- Seals a motor's power lead where it passes through the front wall of a plastic outlet.
- Datum: x from the wall's outer face inward; z from the outlet's underside, upward.
- Wall 4.2 mm thick, with an arch open at the bottom: 4.5 mm radius about z = 4.5, sides running down 2° outward. A groove in the arch, 5.5 mm radius and 1.5 mm wide, is centred in the wall.
- Below, a flat rubber gasket closes the arch at z = 0.
- Lead: 7 mm round jacket, centred at z = 4.5, threaded through before its plug is fitted.
- The outlet is lowered over it and screwed down. A separate part takes any pull on the lead.
- IP65, on a housing at about 105 °C. Make 50,000 a year.

At 105 °C for years a seal must not take a set, so I choose silicone, pressed in a mould that opens along the lead.

The outside copies the arch but is 0.25 mm larger, with a 4.75 mm radius, and the foot reaches 0.25 mm below the outlet. Screwing the outlet down therefore squeezes it against the wall, the gasket and the jacket at once. Round the 7 mm bore there is 1.25 mm of rubber at top and bottom, so the squeeze is a fifth of the wall.

A rib 1.5 mm wide and 5.5 mm in radius fills the groove. It keeps the bush from creeping along the lead and makes water turn a corner. The mould parts on this rib, so round the arch any flash stays in the groove and off the end faces. At the foot the rib is flush with the rest, so the parting line crosses the face that seals on the gasket: trim the flash flush there. No slit is needed, because the lead is threaded through first.

The part in build123d (millimetres):

```python
"""Power bush."""

from math import radians, tan
from build123d import *

OUTLET_FRONT = 4.2
LEAD_H, BUSH_R = 4.5, 4.5
BUSH_RIB, BUSH_RIB_T, BUSH_SQUEEZE = 1, 1.5, 0.25
POWER_LEAD_D = 7


def slope(length, angle):
    return length * tan(radians(angle))


def arch(r, x, foot=0):
    """The section of the power lead's bush, at x; foot is how far it reaches under the outlet."""
    with BuildSketch(Plane.YZ.offset(x)) as section:
        with BuildLine():
            crown = CenterArc((0, LEAD_H), r, 2, 176)
            Polyline(crown @ 1, (-r - slope(LEAD_H + foot, 2), -foot), (r + slope(LEAD_H + foot, 2), -foot), crown @ 0)
        make_face()
    return section.sketch


with BuildPart() as bush:
    extrude(arch(BUSH_R + BUSH_SQUEEZE, 0, BUSH_SQUEEZE), OUTLET_FRONT, dir=(1, 0, 0))
    extrude(arch(BUSH_R + BUSH_RIB, OUTLET_FRONT / 2, BUSH_SQUEEZE), BUSH_RIB_T / 2, both=True)
    with BuildSketch(Plane.YZ):
        with Locations((0, LEAD_H)):
            Circle(POWER_LEAD_D / 2)
    extrude(amount=OUTLET_FRONT, mode=Mode.SUBTRACT)

result = bush.part
```
